An 80 g egg-shaped drone stands on this piece, and pushing the piece up into the egg releases its folded arms. Heights are from the floor.
- The egg's flat bottom is at 13.4 mm, 1.2 mm thick.
- Above the centre is a cup, 9.3 mm in diameter at its ceiling, which is at 17.7.
- A return spring, 6.4 mm in diameter, must be 6.5 mm long at rest under that ceiling.
- A latch stem, 4.4 mm thick, comes down to a shoulder at 11.85. Below it a 3.1 mm spigot ends at 8.8, where a screw with a 5 mm flange keeps the stand on.
- Stroke 1.9 mm, with a firm stop.
- Two 2.6 mm holes in the bottom, 10.4 mm from the centre on opposite sides, can take twist.
- Two screws with 3.2 mm heads are driven up into the bottom after the stand is on, 13.9 mm from the centre and a quarter turn from these holes. Their way must stay clear.
- Hand push up to 20 N, through the feet.
- 100,000 a year.

Base, legs and guide are one ABS moulding, drawn along the axis with the parting along the legs' upper edge.

A round base, 24 mm across, lies 2.2 mm under the egg. From it rises a sleeve 8.9 mm in diameter that slides in the cup and houses the spring. The sleeve's top is at 15.8 mm, so it lands on the ceiling after exactly 1.9 mm. The base then still has 0.3 mm left to dish when pushed by its feet. A 3.4 mm hole passes the spigot but not the shoulder, so the stand lifts the latch after 0.65 mm. Two 2.2 mm posts in the egg's holes stop it turning. The two screws pass midway between legs, and their heads clear the base's drafted edge by 13.9 - 1.6 - 12.04 = 0.26 mm, so the base can't be wider.

Four legs, 4.2 mm wide and about 2.5 mm thick, reach out to 25 mm. With 5 N on each foot, 11.6 mm from the base, they bend at 58/4.4 = 13 MPa. The base is hollowed to a 1.2 mm web; its strength needs a test.

The part in CadQuery (millimetres):

```python
"""Stand."""

import math
import cadquery as cq

BOTTOM_Z = 13.4
WALL = 1.2
INNER_R = 0.5
DRAFT = 0.6
BOSS_DRAFT = 1
BASE_R, BASE_LOW_Z, BASE_GAP = 12, 8.8, 2.2
RELEASE_TRAVEL = 1.9  # the stand's sleeve lands on the cup's ceiling; the rest of the gap lets the base dish when it is pushed by its feet
BASE_TOP_Z = BOTTOM_Z - BASE_GAP
LEG_W, KNEE_R = 4.2, 6
KNEE_MARK_X, KNEE_MARK_D, KNEE_MARK_DEPTH = 18.8, 2.8, 0.1  # each knee bears the mark of an ejector pin
LEG_OVER, LEG_UNDER = [(14.5, BASE_TOP_Z), (20.2, 9.3), (25, 0)], [(22.2, 0), (18.3, 7.1), (13.6, BASE_LOW_Z)]
CUP_BORE_R, CUP_TOP_Z, SLIDE_GAP = 4.65, 18.9, 0.2
KEY_D, KEY_Y = 2.2, 10.4  # two posts of the stand take its twist into the shell
STEM_D = 4.4
SPIGOT_D = 3.1
RETURN_OUTER = 6.4
SLEEVE_TOP_Z = CUP_TOP_Z - WALL - RELEASE_TRAVEL
FAR = 40


def post(at, d, tip_z, root_z, draft=BOSS_DRAFT):
    """A drafted boss or core pin with the diameter d at its tip."""
    height = abs(root_z - tip_z)
    root_r = d / 2 + math.tan(math.radians(draft)) * height
    cone = cq.Solid.makeCone(d / 2, root_r, height, cq.Vector(*at, tip_z), cq.Vector(0, 0, root_z - tip_z))
    return cq.Workplane(obj=cone)


def make_leg():
    leg = (
        cq.Workplane("XZ")
        .polyline([(BASE_R - 1, BASE_TOP_Z), *LEG_OVER, *LEG_UNDER, (BASE_R - 1, BASE_LOW_Z)])
        .close()
        .extrude(LEG_W, both=True)
        .edges("|Y")
        .filter(lambda e: BASE_R < e.Center().x < KNEE_R + BASE_R + 4)
        .fillet(KNEE_R)
    )
    sides = (
        cq.Workplane("YZ")
        .polyline([(-LEG_W / 2, 0), (LEG_W / 2, 0), (LEG_W / 2 + 0.2, BOTTOM_Z), (-LEG_W / 2 - 0.2, BOTTOM_Z)])
        .close()
        .extrude(FAR)
    )
    leg = (
        leg.intersect(sides)
        .edges()
        .filter(lambda e: abs(e.Center().y) > 1 and e.Center().x > BASE_R - 0.9 and e.Center().z > 0.1)
        .fillet(0.35)
    )
    mark = post((KNEE_MARK_X, 0), KNEE_MARK_D, 0, BOTTOM_Z, DRAFT).cut(leg.translate((0, 0, -KNEE_MARK_DEPTH)))
    return leg.cut(mark)


def make_stand():
    stand = post((0, 0), 2 * BASE_R, BASE_LOW_Z, BASE_TOP_Z)
    leg = make_leg()
    for angle in (0, 90, 180, 270):
        stand = stand.union(leg.rotate((0, 0, 0), (0, 0, 1), angle))

    # Hollow underside, guide sleeve, key posts, and the hole for the slider's spigot
    hollow = (
        cq.Workplane("XZ")
        .polyline([
            (STEM_D / 2 + 1.2, BASE_LOW_Z),
            (STEM_D / 2 + 1.3, BASE_TOP_Z - WALL),
            (BASE_R - WALL - 0.1, BASE_TOP_Z - WALL),
            (BASE_R - WALL, BASE_LOW_Z),
        ])
        .close()
        .revolve()
    )
    stand = (
        stand.cut(hollow)
        .union(post((0, 0), 2 * (CUP_BORE_R - SLIDE_GAP), SLEEVE_TOP_Z, BASE_TOP_Z))
        .edges("%CIRCLE")
        .filter(lambda e: abs(e.Center().z - (BASE_TOP_Z - WALL)) < 0.01)
        .fillet(INNER_R)
    )
    key = post((KEY_Y, 0), KEY_D, BOTTOM_Z + WALL + 0.4, BASE_TOP_Z)
    for angle in (45, 225):
        stand = stand.union(key.rotate((0, 0, 0), (0, 0, 1), angle))
    stand = stand.cut(post((0, 0), RETURN_OUTER + 0.6, BASE_TOP_Z, SLEEVE_TOP_Z))
    spigot_hole = (
        cq.Workplane("XY", origin=(0, 0, BASE_LOW_Z))
        .circle((SPIGOT_D + SLIDE_GAP + 0.1) / 2)
        .extrude(BASE_TOP_Z - BASE_LOW_Z)
    )
    return stand.cut(spigot_hole)


result = make_stand()
```
